A racing quadcopter needs 8,000 arms a year, four to a frame. Each holds one motor and is the piece most often hit.

Distances run from the frame's centre along the arm.

- It is clamped between two plates, whose edge is at 52.3 mm, by M3 screws from below at 21.57 and 46 mm.
- Two ways, each 21 mm wide and centred on the frame, must stay free for a strap. They run at 45 degrees to the arm.
- Motor axis at 127.5 mm. M3 screws on circles of 16 to 19 mm, at 45 degrees to the arm; shaft clip 6 mm across; motor up to 29 mm across.
- 12 N upward at the motor: at most 1 mm of rise.
- 100 N vertical knock there: no break.
- The arm's end must project past the motor.
- Mass at most 12 g.

Stiffness for little mass points to carbon-epoxy sheet (55 GPa, 600 MPa in bending), routed with the fibres along the arm. At 4 mm thick it rises 12 × 81.5³ / (3 × 55,000 × 61.3) = 0.64 mm. The knock gives 300 MPa at the outer hole, where 10.2 mm of width remains. At 3 mm the rise would be 1.5 mm.

The root is 14 mm wide and ends in a point whose flanks follow the strap ways. Outward the shank narrows to 10.4 mm, as the moment falls.

At the motor it widens to a 22.4 mm pad. Radial slots 3.2 mm wide take any screw circle from 16 to 19 mm, and a 7 mm hole clears the shaft clip. The tip reaches 20 mm past the axis, 5.5 mm beyond the largest motor. An opening behind its rim saves mass. The arm weighs about 1,640 mm² × 4 mm × 1.6 g/cm³ = 10.5 g.

The part in CadQuery (millimetres):

```python
"""Arm."""

import math
import cadquery as cq

ARM_T = 4
WHEELBASE = 255  # motor to motor, on the diagonal
STACK = 30.5  # flight controller standard: M3 on a 30.5 mm square
MOTOR_R = WHEELBASE / 2
INNER_BOLT_R = STACK / math.sqrt(2)
OUTER_BOLT_R = 46
STRAP_WAY = 21  # a 20 mm battery strap passes between the arm roots, along or across the frame
BOLT_HOLE_D = 3.2  # 0.2 of clearance
LEAD_IN = 0.3  # chamfer on the side where a screw enters
ROOT_W = 14
ROOT_POINT_R, ROOT_CORNER_R = 3, 3  # the root is pointed, with flanks along the strap ways
ROOT_TO, ROOT_BLEND_R = 42, 100  # where the shank begins to narrow
WAIST_AT, WAIST_W = 92, 10.4
NECK_BACK, NECK_W, NECK_R = 17.5, 11, 5  # behind the motor axis
PAD_L, PAD_W, PAD_WAIST_W, PAD_CORNER_R = 16.6, 22.4, 21, 1.5
TIP_AHEAD, TIP_R = 20, 7  # ahead of the motor axis
SHAFT_HOLE_D = 7
MOTOR_PCD = (16, 19)  # 22xx and 23xx motor standard: M3 on a 16 x 19 mm cross
MOTOR_SLOT_W = 3.2
GUARD_FROM, GUARD_TO, GUARD_W = 11, 16.4, 7.2  # opening in the tip, from the motor axis
GUARD_CORNER_R = 1.6
ARM_BOLTS = [(INNER_BOLT_R, 0), (OUTER_BOLT_R, 0)]

point = STRAP_WAY / math.sqrt(2)
shoulder = point + ROOT_W / 2
neck, pad_rear, pad_front = MOTOR_R - NECK_BACK, MOTOR_R - PAD_L / 2, MOTOR_R + PAD_L / 2
tip_centre = cq.Vector(MOTOR_R + TIP_AHEAD - TIP_R, 0)
to_corner = cq.Vector(pad_front, PAD_W / 2) - tip_centre
tip_angle = math.atan2(to_corner.y, to_corner.x) - math.acos(TIP_R / to_corner.Length)
tip_x = tip_centre.x + TIP_R * math.cos(tip_angle)
tip_y = TIP_R * math.sin(tip_angle)

outline = (
    cq.Workplane("XY")
    .moveTo(point, 0)
    .lineTo(shoulder, -ROOT_W / 2)
    .lineTo(ROOT_TO, -ROOT_W / 2)
    .threePointArc((WAIST_AT, -WAIST_W / 2), (neck, -NECK_W / 2))
    .lineTo(pad_rear, -PAD_W / 2)
    .threePointArc((MOTOR_R, -PAD_WAIST_W / 2), (pad_front, -PAD_W / 2))
    .lineTo(tip_x, -tip_y)
    .threePointArc((MOTOR_R + TIP_AHEAD, 0), (tip_x, tip_y))
    .lineTo(pad_front, PAD_W / 2)
    .threePointArc((MOTOR_R, PAD_WAIST_W / 2), (pad_rear, PAD_W / 2))
    .lineTo(neck, NECK_W / 2)
    .threePointArc((WAIST_AT, WAIST_W / 2), (ROOT_TO, ROOT_W / 2))
    .lineTo(shoulder, ROOT_W / 2)
    .close()
)
blank = cq.Sketch().face(outline.val())
corners = {
    point: ROOT_POINT_R,
    shoulder: ROOT_CORNER_R,
    ROOT_TO: ROOT_BLEND_R,
    neck: NECK_R,
    pad_rear: PAD_CORNER_R,
    pad_front: PAD_CORNER_R,
}
for x, radius in corners.items():
    at_x = cq.selectors.BoxSelector((x - 0.01, -PAD_W, -1), (x + 0.01, PAD_W, 1))
    blank = blank.reset().vertices(at_x).fillet(radius)
arm = cq.Workplane("XY").placeSketch(blank.reset()).extrude(ARM_T)

# Motor seat
arm = (
    arm.faces("<Z")
    .workplane(origin=(MOTOR_R, 0, 0))
    .hole(SHAFT_HOLE_D)
    .polarArray(sum(MOTOR_PCD) / 4, 45, 360, 4)
    .slot2D((MOTOR_PCD[1] - MOTOR_PCD[0]) / 2 + MOTOR_SLOT_W, MOTOR_SLOT_W)
    .cutThruAll()
)

# Opening in the guard: its hollow side follows the motor
guard_corner = math.sqrt(GUARD_FROM**2 - (GUARD_W / 2) ** 2)
opening = (
    cq.Workplane("XY", origin=(MOTOR_R, 0, 0))
    .moveTo(guard_corner, -GUARD_W / 2)
    .lineTo(GUARD_TO - GUARD_W / 2, -GUARD_W / 2)
    .threePointArc((GUARD_TO, 0), (GUARD_TO - GUARD_W / 2, GUARD_W / 2))
    .lineTo(guard_corner, GUARD_W / 2)
    .threePointArc((GUARD_FROM, 0), (guard_corner, -GUARD_W / 2))
    .close()
    .extrude(ARM_T)
    .edges("|Z")
    .edges("<X")
    .fillet(GUARD_CORNER_R)
)
arm = arm.cut(opening)

# M3 clearance holes with their lead-in on the underside
arm = (
    arm.faces("<Z")
    .workplane(origin=(0, 0, 0))
    .pushPoints(ARM_BOLTS)
    .cskHole(BOLT_HOLE_D, BOLT_HOLE_D + 2 * LEAD_IN, 90)
)

result = arm
```
